When a cabinet door's key latch is given a quarter turn, this piece swings behind a fixed post and holds the door shut. Measured from the latch spindle's axis, the post's edge is 18 mm away. The post's rear face lies 1 mm in front of the plane where the piece sits. The spindle ends in an 8 mm square, 3.5 long, with an M5 screw in its end. A second door's latch works on the other side of the post, so nothing may reach further than 38 mm from the axis. In the open position the piece must clear the post. It has to catch a door that still stands 3 mm out, and hold against a 100 N pull. Indoor use, 400 pieces a year.

A flat lever is enough, laser cut from 4 mm S235. It reaches 32 from the axis, so it overlaps the post by 14, and its farthest corner, 34.5 from the axis, stays inside the limit. Across, it extends 10 and 16, both under 18, so it clears the post when open.

To draw in a door that is not quite shut, the leading edge is ground to a 20° ramp. The ramp takes away 3 of the 4 mm over a width of about 8. With the 1 mm of play behind the post, the edge still enters with the door almost 4 mm out.

The square hole is 8.2, and the lever is half a millimetre thicker than the square is long. The screw therefore clamps the lever and not the spindle's end. At the hole 17.8 of width remains, part of it thinned by the ramp. A 100 N pull at 25 mm gives about 75 MPa there. Tumbling and zinc plating finish it, so the ramp slides without paint to scrape off.

CAD program (build123d, mm):

```python
"""Latch cam, about the spindle's axis. Its upper face, z = 4, with the ramp, sits against the spindle and faces the post."""

import math
from types import SimpleNamespace as Sizes
from build123d import *

X, Y, Z = Vector(1, 0, 0), Vector(0, 1, 0), Vector(0, 0, 1)
STRAP = 4


def span(size, middle=0):
    return middle - size / 2, middle + size / 2


LATCH = Sizes(x=38, z=364, w=42, h=104, proud=6, cut_w=30, cut_h=76, screws=45, spindle=-24, square=8)
CAM = Sizes(reach=32, back=10, lead=16, ramp=3, angle=20)  # its ramp draws the door in


def block(xs, ys, zs, mode=Mode.ADD):
    with Locations((min(xs), min(ys), min(zs))):
        Box(*(max(s) - min(s) for s in (xs, ys, zs)), align=Align.MIN, mode=mode)


def outline(corners):
    """A polygon; a third number rounds that corner."""
    with BuildSketch(mode=Mode.PRIVATE) as sketch:
        Polygon(*[c[:2] for c in corners], align=None)
        for c in corners:
            if len(c) > 2 and c[2]:
                fillet(sketch.vertices().sort_by_distance((*c[:2], 0))[0], c[2])
    return sketch.sketch


def rectangle(us, vs, r=0):
    return [(us[0], vs[0], r), (us[1], vs[0], r), (us[1], vs[1], r), (us[0], vs[1], r)]


def prism(corners, axis, ends, mode=Mode.ADD):
    """An outline in the two other coordinates, extruded along axis."""
    plane, way = {"x": (Plane.YZ, X), "y": (Plane.XZ, Y), "z": (Plane.XY, Z)}[axis]
    extrude(Pos(way * min(ends)) * (plane * outline(corners)), max(ends) - min(ends), dir=way, mode=mode)


run = CAM.ramp / math.tan(math.radians(CAM.angle))
with BuildPart() as part:
    prism(rectangle((-CAM.back, CAM.reach), (-CAM.back, CAM.lead), 4), "z", (0, STRAP))
    block(span(LATCH.square + 0.2), span(LATCH.square + 0.2), (0, STRAP), Mode.SUBTRACT)
    prism([(CAM.lead, STRAP - CAM.ramp), (CAM.lead, STRAP), (CAM.lead - run, STRAP)], "x", (-CAM.back, CAM.reach), Mode.SUBTRACT)

result = part.part
```
